The lower half of a clamp on a horizontal boom, which also carries either a jointed arm or a vacuum ejector to one side of it. The tool lifts steel sheets.

- Datum: the boom's axis, at the clamp's middle. The boom is a 50 mm aluminium tube with a wall of only 2 mm.
- The upper half is 78 mm long and 90 mm wide. Its four M8 screws stand 23 mm either way along the boom and 36 mm either side, and reach 10 mm into this part. A 1 mm gap stays open.
- The arm starts with a swivel on an M10 screw. The swivel's underside must be 15 mm below the axis, 1 mm clear of this part, and it sweeps 37 mm round its screw.
- A taper ring centres the swivel: 21 mm across at this part's face, 10 degrees a side, entering 4 mm.
- The ejector uses the same screw and a 4 mm dowel, 17 mm along the boom and 4 mm nearer to it.
- Load: 180 N down, up to 285 mm from the screw.
- 500 a year.

Shell and tongue have one section along the boom, so I extrude them together in 6061, saw 78 mm lengths and mill the tongue's outline. At 500 a year the die pays.

The screw stands 88 mm from the boom's axis. The swivel's 37 mm sweep then ends at 51, 6 mm clear of the upper half's edge. The tongue's top face is 16 mm below the axis, which leaves the 1 mm that lets the taper draw tight.

The tongue is 10 mm thick and narrows to a round end of 18 mm radius. 180 N at 285 mm is 51 N m. If all of it bent the tongue at the taper socket, where 20 mm of full-depth width is left, the section of 330 mm³ would see 155 MPa, still under yield.

The flanges are tapped M8, with 11 mm of thread. Inside the shell, four flutes lighten the crown, and the lands between them keep the thin boom from bulging. Every piece has the dowel's hole, so arms and ejectors can change places.

The model, in CadQuery:

```python
"""Tongue base, drawn upside down: the boom's axis is x, and +z points down in use."""

import math
import cadquery as cq

M8_D = 8
M10_CLEAR = 10.5
BOOM_D = 50
GAP = 1
SHELL_WALL, SHELL_WIDTH, SHELL_FLANGE, SHELL_LENGTH = 8.5, 90, 11.5, 78
HEAD_D, PITCH_X, PITCH_Y = 14, 46, 72
SPOT_DEPTH = 0.5
SHELL_RADIUS = 1.5
FLUTES, FLUTE_ANGLE, FLUTE_PITCH, FLUTE_DEPTH = 4, 16, 22, 4
TONGUE_REACH, TONGUE_T, TONGUE_R, TONGUE_ROOT = 88, 10, 18, 54
TONGUE_DOWEL = (17, 4)
DOWEL_CLEAR = 4.2
SWIVEL_THICK = 32
TAPER_D = 21
TAPER_ANGLE = 10
TAPER_DEPTH = 5
TAPER_CORNER = 1
TONGUE_Z = -SWIVEL_THICK / 2


def polar(radius, angle):
    return radius * math.cos(math.radians(angle)), radius * math.sin(math.radians(angle))


def taper_radius(depth):
    return TAPER_D / 2 - depth * math.tan(math.radians(TAPER_ANGLE))


def taper_socket():
    """The room for one half of a taper ring, above z = 0."""
    cone = cq.Solid.makeCone(taper_radius(0), taper_radius(TAPER_DEPTH), TAPER_DEPTH)
    return cq.Workplane(obj=cone).faces(">Z").edges().fillet(TAPER_CORNER)


def shell_seat():
    """Where the M8 threads end, counted from the tube's axis; a 14 mm counterbore runs on from there."""
    return GAP / 2 + SHELL_FLANGE - SPOT_DEPTH


def crown_flute():
    radius = BOOM_D / 2 + FLUTE_DEPTH
    return (
        cq.Workplane("YZ")
        .lineTo(*polar(radius, 90 + FLUTE_ANGLE / 2))
        .threePointArc((0, radius), polar(radius, 90 - FLUTE_ANGLE / 2))
        .close()
        .extrude(SHELL_LENGTH / 2, both=True)
        .edges("|X")
        .edges(">Z")
        .fillet(SHELL_RADIUS)
    )


def shell_body():
    """A half shell, open side down; the tongue points to +y."""
    top = GAP / 2 + SHELL_FLANGE
    radius = BOOM_D / 2 + SHELL_WALL
    side, tongue_top = SHELL_WIDTH / 2, TONGUE_T - TONGUE_Z
    tongue_end = TONGUE_REACH + TONGUE_R + 1
    body = (
        cq.Workplane("YZ")
        .moveTo(-side, GAP / 2)
        .lineTo(-side, top)
        .lineTo(-math.sqrt(radius**2 - top**2), top)
        .threePointArc((0, radius), (math.sqrt(radius**2 - tongue_top**2), tongue_top))
        .lineTo(tongue_end, tongue_top)
        .lineTo(tongue_end, -TONGUE_Z)
        .lineTo(side, -TONGUE_Z)
        .lineTo(side, GAP / 2)
        .close()
        .extrude(SHELL_LENGTH / 2, both=True)
        .edges("|X")
        .filter(lambda e: e.Center().z > GAP and e.Center().y < side + 1)
        .fillet(SHELL_RADIUS)
    )
    body = body.cut(cq.Workplane("YZ").circle(BOOM_D / 2).extrude(SHELL_LENGTH, both=True))
    flute = crown_flute()
    for i in range(FLUTES):
        angle = (i - (FLUTES - 1) / 2) * FLUTE_PITCH
        body = body.cut(flute.rotate((0, 0, 0), (1, 0, 0), angle))
    return body


def tongue_outline():
    """The tongue from above: it tapers from the shell's length to a round end."""
    corner_x, corner_y = SHELL_LENGTH / 2, TONGUE_ROOT - TONGUE_REACH
    touch = math.degrees(math.atan2(corner_y, corner_x) + math.acos(TONGUE_R / math.hypot(corner_x, corner_y)))
    x, y = polar(TONGUE_R, touch)
    return (
        cq.Workplane("XY")
        .moveTo(-corner_x, TONGUE_ROOT)
        .lineTo(-x, TONGUE_REACH + y)
        .threePointArc((0, TONGUE_REACH + TONGUE_R), (x, TONGUE_REACH + y))
        .lineTo(corner_x, TONGUE_ROOT)
        .lineTo(corner_x, -SHELL_WIDTH)
        .lineTo(-corner_x, -SHELL_WIDTH)
        .close()
    )


part = shell_body()
part = part.cut(
    cq.Workplane("XY", origin=(0, 0, shell_seat()))
    .rarray(PITCH_X, PITCH_Y, 2, 2)
    .circle(HEAD_D / 2)
    .extrude(BOOM_D)
)
part = part.cut(cq.Workplane("XY").rarray(PITCH_X, PITCH_Y, 2, 2).circle(M8_D / 2).extrude(BOOM_D))

part = part.intersect(tongue_outline().extrude(BOOM_D, both=True))
part = part.cut(cq.Workplane("XY").center(0, TONGUE_REACH).circle(M10_CLEAR / 2).extrude(BOOM_D))
part = part.cut(taper_socket().translate((0, TONGUE_REACH, -TONGUE_Z)))
part = part.cut(
    cq.Workplane("XY")
    .center(TONGUE_DOWEL[0], TONGUE_REACH - TONGUE_DOWEL[1])
    .circle(DOWEL_CLEAR / 2)
    .extrude(BOOM_D)
)

result = part
```
